Design the side panel of a crane's engine housing, 872 mm long and 673 mm high, for rain and dust, 200 a year. Fasteners enter from outside, and nobody can reach behind.

From the rear lower corner of the outer face, in mm:
- Floor: M8 at 74, 434 and 794 along.
- Back panel: M6 at 85, 345 and 615 up.
- End panel: M6 at 27, 266 and 503 up.
- Roof: M6 at 44, 374 and 699 along.
- Dash: 3 mm sheet, its outer face sloping from (872, 532) to (738, 673), M6 at 32 and 162 up the slope.

These screws all stand 22 mm in from the face. A door covers 112–457 along and 42–418 up, its M5 hinge screws at 89 along and 80, 110, 310 and 340 up. A grille covers 466–864 along and 17–455 up, with M6 at 499, 674 and 844 along by 40, 239 and 435 up, except the middle one. Radiator air also leaves above the door.

Every screw comes from outside, so the panel must carry its own threads and offer them a face on each edge. I fold lips inward along all five edges, 36 mm deep overall. They hold clinch nuts on the 22 mm line and also stiffen the sheet. The lips stop short of the corners, so the folds don't meet.

DC01 folds cleanly, and 3 mm gives the clinch nuts a firm seat. Laser cutting and a press brake need no tooling, which suits 200 a year.

The door opening is 329 × 360 mm, so the door laps it by 8 mm all round. The grille opening is 313 × 350 mm and leaves a rim for its eight nuts. Above the door, 34 slots of 11 × 88 mm add 0.033 m² of outlet for the radiator. An upright oval opening and a block of small vents stand beside them. Cut-outs have their outer edges broken by 0.3 mm before painting, but the nut holes stay sharp.

The model, in FreeCAD:

```python
"""Far wall. x runs forward, y up and z inward from the outer face; the brief's rear lower corner lies at (1126, 475)."""

import math
import FreeCAD as App
import Part
from FreeCAD import Vector

CLINCH_HOLE = {5: 6.4, 6: 8.75, 8: 10.5}
EDGE_BREAK = 0.3  # all cut edges are tumbled or brushed before coating; here it is drawn on the outer edges of the cut-outs
TRAY_Z = 475
HOUSE_X, HOUSE_HALF, HOUSE_TOP, BROW, DASH_BACK = (1124, 2000), 400, 1150, 1007, 1864
PANEL_T, WALL_T, LIP, LIP_Y = 2, 3, 30, 378  # the side walls' lips take the panels' screws at LIP_Y
DASH_ANGLE = math.degrees(math.atan2(HOUSE_TOP - PANEL_T - BROW, HOUSE_X[1] - PANEL_T - DASH_BACK))
DASH_L = math.hypot(HOUSE_TOP - PANEL_T - BROW, HOUSE_X[1] - PANEL_T - DASH_BACK)
END_ROWS = (502, 741, 978)
ROOF_X = (1170, 1500, 1825)
BACK_Z = (560, 820, 1090)
WALL_FOOT_X = (1200, 1560, 1920)
DASH_SCREWS = (32, 162)
DOOR_X = (1238, 1583)
DOOR_Z = (517, 893)
DOOR_LAP = 8
HINGE_Z = (570, 800)
HINGE_SCREWS = [(22, -15), (22, 15)]
GRILLE_OPENING = (1642, 1955), (535, 885)
GRILLE_SCREWS = [(x, z) for x in (1625, 1800, 1970) for z in (515, 714, 910) if (x, z) != (1800, 714)]
OVAL_AT, OVAL, VENT_AT = (1490, 1005), (176, 72), (1607, 1012)
LOUVRE = 11
LOUVRE_PITCH = 14


def polar(r, degrees, about=(0, 0)):
    return about[0] + r * math.cos(math.radians(degrees)), about[1] + r * math.sin(math.radians(degrees))


def opening(x, y, r):
    """A cutter through the sheet with rounded corners."""
    box = Part.makeBox(x[1] - x[0], y[1] - y[0], WALL_T, Vector(x[0], y[0], 0))
    return box.makeFillet(r, [e for e in box.Edges if e.Length < WALL_T + 0.01])


def upright_slot(about, length, width):
    """A cutter through the sheet with round ends, along y."""
    x, y = about
    r = width / 2
    h = length / 2 - r
    a, b, c, d = Vector(x + r, y - h, 0), Vector(x + r, y + h, 0), Vector(x - r, y + h, 0), Vector(x - r, y - h, 0)
    wire = Part.Wire([
        Part.LineSegment(a, b).toShape(),
        Part.Arc(b, Vector(x, y + h + r, 0), c).toShape(),
        Part.LineSegment(c, d).toShape(),
        Part.Arc(d, Vector(x, y - h - r, 0), a).toShape(),
    ])
    return Part.Face(wire).extrude(Vector(0, 0, WALL_T))


def grid(about, pitch, count, size):
    """Rectangular cutters through the sheet, in a grid centred on a point."""
    cutters = []
    for i in range(count[0]):
        for j in range(count[1]):
            x = about[0] + (i - (count[0] - 1) / 2) * pitch[0]
            y = about[1] + (j - (count[1] - 1) / 2) * pitch[1]
            cutters.append(Part.makeBox(size[0], size[1], WALL_T, Vector(x - size[0] / 2, y - size[1] / 2, 0)))
    return cutters


def holes(d, points):
    """Cutters for round holes through the sheet."""
    return [Part.makeCylinder(d / 2, WALL_T, Vector(x, y, 0)) for x, y in points]


def bores(d, pairs):
    """Cutters for holes from point to point."""
    cutters = []
    for a, b in pairs:
        way = Vector(*b) - Vector(*a)
        cutters.append(Part.makeCylinder(d / 2, way.Length, Vector(*a), way))
    return cutters


def lip(a, b, t, leg):
    """A flange folded up from the edge a to b of a sheet that lies on z = 0, left of that edge; its inside radius is t."""
    start, way = Vector(*a), Vector(*b) - Vector(*a)
    outward = Vector(way.y, -way.x, 0).normalize()

    def at(u, z):
        return start + outward * u + Vector(0, 0, z)

    top = 2 * t + leg
    outer_bend = Part.Arc(at(0, 0), at(*polar(2 * t, -45, (0, 2 * t))), at(2 * t, 2 * t)).toShape()
    inner_bend = Part.Arc(at(t, 2 * t), at(*polar(t, -45, (0, 2 * t))), at(0, t)).toShape()
    section = Part.Wire([
        Part.LineSegment(at(-1, 0), at(0, 0)).toShape(),
        outer_bend,
        Part.LineSegment(at(2 * t, 2 * t), at(2 * t, top)).toShape(),
        Part.LineSegment(at(2 * t, top), at(t, top)).toShape(),
        Part.LineSegment(at(t, top), at(t, 2 * t)).toShape(),
        inner_bend,
        Part.LineSegment(at(0, t), at(-1, t)).toShape(),
        Part.LineSegment(at(-1, t), at(-1, 0)).toShape(),
    ])
    return Part.Face(section).extrude(way)


def break_edges(plate):
    """Breaks the cut-outs of the outer face. Round holes stay sharp, as clinch nuts need them."""
    face = max([f for f in plate.Faces if f.BoundBox.ZMax < 0.01], key=lambda f: f.Area)
    rim = face.OuterWire
    wires = [w for w in face.Wires if not w.isSame(rim) and len(w.Edges) > 1]
    return plate.makeChamfer(EDGE_BREAK, [edge for wire in wires for edge in wire.Edges])


FRONT, ROOF = HOUSE_X[1] - PANEL_T, HOUSE_TOP - PANEL_T  # the faces that the panels lie on
HINGE_X = DOOR_X[0] - 1


def dash_point(up, inside=0):
    """x and height of a point on the dash's slope, or inside it."""
    return polar(inside, 270 - DASH_ANGLE, polar(up, 180 - DASH_ANGLE, (FRONT, BROW)))


def side_wall():
    """The far wall: drawn in x and y, with its outer face on z = 0 and its lips folded inward."""
    t = WALL_T
    back, front, low, high = HOUSE_X[0] + PANEL_T + 2 * t, FRONT - 2 * t, TRAY_Z + 2 * t, ROOF - 2 * t
    slope = math.tan(math.radians(DASH_ANGLE))
    x, z = dash_point(0, 3 * t)
    brow, crest = (front, z + (x - front) * slope), (x - (high - z) / slope, high)
    depth = HOUSE_HALF - LIP_Y

    corners = [(back, low), (front, low), brow, crest, (back, high), (back, low)]
    sheet = Part.Face(Part.makePolygon([Vector(*p) for p in corners])).extrude(Vector(0, 0, t))
    cutters = [
        opening((DOOR_X[0] + DOOR_LAP, DOOR_X[1] - DOOR_LAP), (DOOR_Z[0] + DOOR_LAP, DOOR_Z[1] - DOOR_LAP), 10),
        opening(*GRILLE_OPENING, 10),
        upright_slot(OVAL_AT, *OVAL),
    ]
    cutters += grid(VENT_AT, (24, 44), (5, 3), (13, 30))
    cutters += holes(CLINCH_HOLE[6], GRILLE_SCREWS)
    cutters += holes(CLINCH_HOLE[5], [(HINGE_X - x, z + dz) for z in HINGE_Z for x, dz in HINGE_SCREWS])

    lips = [
        lip((back + 40, low), (front - 40, low), t, LIP),
        lip((front, low + 4), (front, brow[1] - 6), t, LIP),
        lip(dash_point(14, 3 * t), dash_point(DASH_L - 14, 3 * t), t, LIP),
        lip((crest[0] - 6, high), (back + 6, high), t, LIP),
        lip((back, high - 6), (back, low + 4), t, LIP),
    ]
    wall = sheet.multiFuse(lips).removeSplitter()

    cutters += bores(CLINCH_HOLE[8], [((x, TRAY_Z, depth), (x, low, depth)) for x in WALL_FOOT_X])
    cutters += bores(CLINCH_HOLE[6], [((FRONT, z, depth), (front, z, depth)) for z in END_ROWS]
                     + [((x, ROOF, depth), (x, high, depth)) for x in ROOF_X]
                     + [((HOUSE_X[0], z, depth), (back, z, depth)) for z in BACK_Z]
                     + [((*dash_point(up), depth), (*dash_point(up, 3 * t), depth)) for up in DASH_SCREWS])
    return wall.cut(cutters)


def louvred_wall():
    louvres = grid((1305, 1003), (LOUVRE_PITCH + 1, 96), (17, 2), (LOUVRE, 88))  # the radiator's top blows out here
    return side_wall().cut(louvres).removeSplitter()


wall = louvred_wall().Solids[0]
result = break_edges(wall)
Part.show(result)
```
